A gear in a robot's wrist is split into two halves side by side, which must be turned against each other so that the pair runs without play. The spring for this is yours. It should give 90 N at the teeth, on a radius of 24 mm, and lose or gain no more than a tenth when the halves shift by 0.1 mm.

It works on two pins, 3 mm thick, one in each half, on a radius of 18.25 mm round the gear's axis and 14.6° apart when the gears mesh. The pins must be pressed towards each other. The room is a ring-shaped recess: 30 mm inside, 42 outside, 2.7 mm high. It is full of grease and sees small movements for the life of the robot. 400 a year.

90 N at 24 mm is 118 N at the pins. The recess is a flat ring, so the spring is an open ring too: a C that starts at one pin, runs 336° round and ends at the other. Its length makes it soft. Opened by 2.5 mm it gives the force, about 48 N for each millimetre, so a shift of 0.1 mm at the teeth changes it by 3 %.

The section is 4 mm radially by 2.5 high. That leaves 1.25 mm to the inner wall, 0.75 to the outer and 0.2 in height, so the ring has room to breathe. Its ends are parallel to each other as fitted, 7.6 mm apart, so that the pins push squarely on them. Ends cut radially would splay by 24°, and only friction above 0.21, more than greased steel gives, would keep the pins from slipping outward between them. The ring would then shift by 0.75 mm until it leaned on the outer wall opposite the gap, its ends would close by 0.3 mm, and the teeth would get about 79 N instead of 90. The ends turn by 5° as the ring opens, so on the free ring they are cut 5.1 mm apart at the pins, and closer by that angle toward the outside. The greatest stress lies opposite the gap: 118 × 36.5 / 6.67 = 650 MPa, or about 710 with the curvature. Hardened spring steel carries that steadily.

Flat wire is wrapped on edge round a mandrel while soft, a little closer than it sits, then hardened and tempered. A ring cut from sheet would waste nearly all of it.

The model, in CadQuery:

```python
"""Scissor spring."""

import math
import cadquery as cq

TWIST_MODULE = 1
TWIST_PINION = 48
BACKLASH = 0.08
SCISSOR_R = 18.25
SCISSOR_WIDTH = 4
SCISSOR_T = 2.5
SCISSOR_PIN = 3
SCISSOR_PIN_ANGLE = 7.5
PINION_SET = math.degrees(2 * BACKLASH / (TWIST_MODULE * TWIST_PINION / 2))
SCISSOR_START = SCISSOR_PIN_ANGLE + math.degrees(math.asin(SCISSOR_PIN / 2 / SCISSOR_R))
SCISSOR_GAP = SCISSOR_PIN + 2 * SCISSOR_R * math.sin(math.radians(SCISSOR_PIN_ANGLE - PINION_SET / 2))  # over the outer sides of both pins


def make_scissor_spring():
    """As fitted: its parallel ends bear on the outer sides of the two pins. It is stressed to 710 MPa."""
    gap = (  # radial ends would let the pins slip outward
        cq.Workplane("XY")
        .box(2 * SCISSOR_WIDTH, SCISSOR_GAP, 3 * SCISSOR_T)
        .translate((SCISSOR_R, 0, 0))
        .rotate((0, 0, 0), (0, 0, 1), PINION_SET / 2 - SCISSOR_START)
    )
    return (
        cq.Workplane("XY")
        .circle(SCISSOR_R + SCISSOR_WIDTH / 2)
        .circle(SCISSOR_R - SCISSOR_WIDTH / 2)
        .extrude(SCISSOR_T)
        .cut(gap)
    )


result = make_scissor_spring()
```
